Large formed covers meet edge to edge on a walking-assist robot, and between their screws the edges can drift apart in depth. A small piece behind the seam must keep them in line.

- Covers: 7 mm thick, gently curved, with a 1.5 mm gap between edges.
- Bonded to the inside of one cover, with a 0.2 mm glue line. The neighbour is pushed on afterwards and must find its place unaided.
- The neighbour's edge may sink at most 1.5 mm behind its partner.
- The neighbour must come off again without tools at the seam.
- Invisible from outside, and within 20 mm behind the covers.
- 60 a year, all alike, for every seam.

One half of this piece is for glue and the other for guiding. The glued half is a flat pad, 22 x 16 mm and 4 mm thick, that ends at its own cover's edge. The other 22 mm reaches across the gap and behind the neighbour.

The guiding half starts 0.8 mm lower. With the glue line and the slope, the neighbour's edge has about 1.3 mm before it touches, inside the 1.5 mm allowed, and in normal use the two don't rub. From there the tongue falls another 5 mm to its tip. An edge that arrives too deep rides up this ramp, and the fall also makes room where the covers curve inward, so one shape serves all seams.

PA12 is tough enough to flex when a cover is put on crooked. Printed flat pieces this small need no tool at 60 a year.

CAD program (build123d, mm):

```python
"""Seam tongue."""

from build123d import *

TONGUE_L, TONGUE_W, TONGUE_T, TONGUE_STEP, TONGUE_FALL = 44, 16, 4, 0.8, 5

half = TONGUE_L / 2
with BuildPart() as tongue:
    with BuildSketch(Plane.XZ):
        Polygon((-half / 2, 0), (half / 2, 0), (half / 2, -TONGUE_STEP), (1.5 * half, -TONGUE_STEP - TONGUE_FALL),
                (1.5 * half, -TONGUE_FALL - TONGUE_T), (half / 2, -TONGUE_T), (-half / 2, -TONGUE_T), align=None)
    extrude(amount=TONGUE_W / 2, both=True)

result = tongue.part
```
